This side plate ties a dryer's front plate to its motor plate and carries half of a 27 kg head on two rubber mounts. Heights are from the mounts' top faces, depths from the frame's front, and distances outward from the cheek's inner face. The mounts take M6 screws 41 mm outward, at depths 42 and 238. The front plate's rear face leans back 10° and passes depth −29 at height 103. A 4 mm bulkhead parallel to it, 202 mm behind, is also welded to the inner face. The motor plate takes two M6 screws at depth 267, height 66, and depth 262.5, height 41. A fixed 10 mm rubber peg stands at depth −15, 33 mm outward, and must catch the head after 2 mm of swing. Fitters lower the head in with a sling. 200 a year; damp air.

One 4 mm plate of 316L can do the whole job: laser-cut, with a foot bent outward over the mounts. That saves a welded bracket and joins cleanly to the stainless bowl.

Each mount carries 27 × 9.81 / 4 = 66 N, 37 mm out from the upright. If only 50 mm of the foot's length works at each mount, the stress is 66 × 37 / 133 = 18 MPa, so 4 mm is ample. The bend has a 4 mm inside radius.

The front edge is cut at 10° and lies along the front plate for its weld. At the rear the plate rises into an ear beside the motor plate, where two 6.6 mm holes take the screws. The foot has 6.6 mm holes for the mounts and a 14 mm hole round the 10 mm peg, which gives the 2 mm of swing. Two 30 mm holes in the upright take the sling. The rear one is at depth 140 and height 42, which leaves almost 10 mm in front of the bulkhead for the bead of its weld. At depth 150 the hole's centre would lie only 14.9 mm in front of the bulkhead, so its edge would meet the bulkhead's front face and leave no room for the weld there.

CAD program (build123d, mm):

```python
"""Left cheek."""

import math
from build123d import *

THICK = 12
DECK_TOP = 890
DECK_Z = DECK_TOP - THICK
MOUNT_X, MOUNT_Y, MOUNT_D, MOUNT_H = 143, (42, 238), 25, 20
FOOT_Z = DECK_Z + MOUNT_H
SNUBBER_X = 135
SNUBBER_Y = -15
SNUBBER_NOSE = 10
SNUBBER_HOLE = SNUBBER_NOSE + 4
TILT, AXIS_Y, AXIS_Z = 10, -21, 1070.5
HEAD = Pos(0, AXIS_Y, AXIS_Z) * Rot(90 - TILT, 0, 0)
PLATE_T = 4
CHEEK_X, CHEEK_TOP, CHEEK_EAR = 102, -70, -45
CHEEK_SCREW_Y = (-55, -80)
HOUSING_BACK = -296
MOTOR_PLATE_T = 12
DRIVE_Z = HOUSING_BACK - MOTOR_PLATE_T
UP = (Align.CENTER, Align.CENTER, Align.MIN)
X, Y, Z = Vector(1, 0, 0), Vector(0, 1, 0), Vector(0, 0, 1)


def tan(degrees):
    return math.tan(math.radians(degrees))


def spot(frame, x=0, y=0, z=0):
    """A point of a module's frame, in the machine's frame."""
    return (frame * Pos(x, y, z)).position


def facing(point, axis, x_dir=None):
    """A place whose z points along axis."""
    return Plane(origin=point, z_dir=axis, x_dir=x_dir).location


def outline(points, plane=Plane.XY):
    """A sketch through the points; a third number rounds that corner."""
    with BuildSketch(plane, mode=Mode.PRIVATE) as sketch:
        with BuildLine():
            Polyline(*[p[:2] for p in points], close=True)
        make_face()
        for p in points:
            if len(p) == 3:
                fillet(sketch.vertices().sort_by_distance((p[0], p[1], 0))[0], p[2])
    return sketch.sketch


def drill(d, depth, along, *mouths):
    with Locations(*[facing(m, along) for m in mouths]):
        Cylinder(d / 2, depth, align=UP, mode=Mode.SUBTRACT)


def make_right_cheek():
    """Bent plate from the front plate to the motor plate, with a foot on two mounts; origin under its inner face"""
    def edge(y, z):
        p = spot(HEAD, 0, y, z)
        return p.Y, p.Z - FOOT_Z

    bend = 2 * PLATE_T
    front, back = edge(CHEEK_TOP, -PLATE_T), edge(CHEEK_EAR, DRIVE_Z - 4)
    y0, y1 = front[0] - (front[1] - bend) * tan(TILT), back[0] - (back[1] - bend) * tan(TILT)
    reach = MOUNT_X + MOUNT_D / 2 - CHEEK_X
    with BuildPart() as cheek:
        extrude(outline([(y0, bend), (y1, bend), (*back, 4), edge(CHEEK_EAR, HOUSING_BACK + 12), edge(CHEEK_TOP, HOUSING_BACK + 45), front], Plane.YZ), PLATE_T, dir=X)
        with BuildSketch(Plane.XZ.offset(-y1)):
            with Locations((bend, bend)):
                Circle(bend)
                Circle(PLATE_T, mode=Mode.SUBTRACT)
                Rectangle(bend, bend, align=(Align.MAX, Align.MAX), mode=Mode.INTERSECT)
            with Locations((bend, 0)):
                Rectangle(reach - bend, PLATE_T, align=(Align.MIN, Align.MIN))
        extrude(amount=y1 - y0 - THICK, dir=-Y)
        drill(6.6, PLATE_T, Z, *[(MOUNT_X - CHEEK_X, y, 0) for y in MOUNT_Y])
        drill(SNUBBER_HOLE, PLATE_T, Z, (SNUBBER_X - CHEEK_X, SNUBBER_Y, 0))
        drill(6.6, PLATE_T, X, *[(0, *edge(y, DRIVE_Z + MOTOR_PLATE_T / 2)) for y in CHEEK_SCREW_Y])
        drill(30, PLATE_T, X, (0, 40, 55), (0, 140, 42))  # for the sling; the rear one clears the bulkhead's weld
    return cheek.part


piece = make_right_cheek()

with BuildPart() as part:
    add(piece)
    mirror(about=Plane.YZ, mode=Mode.REPLACE)

result = part.part
```
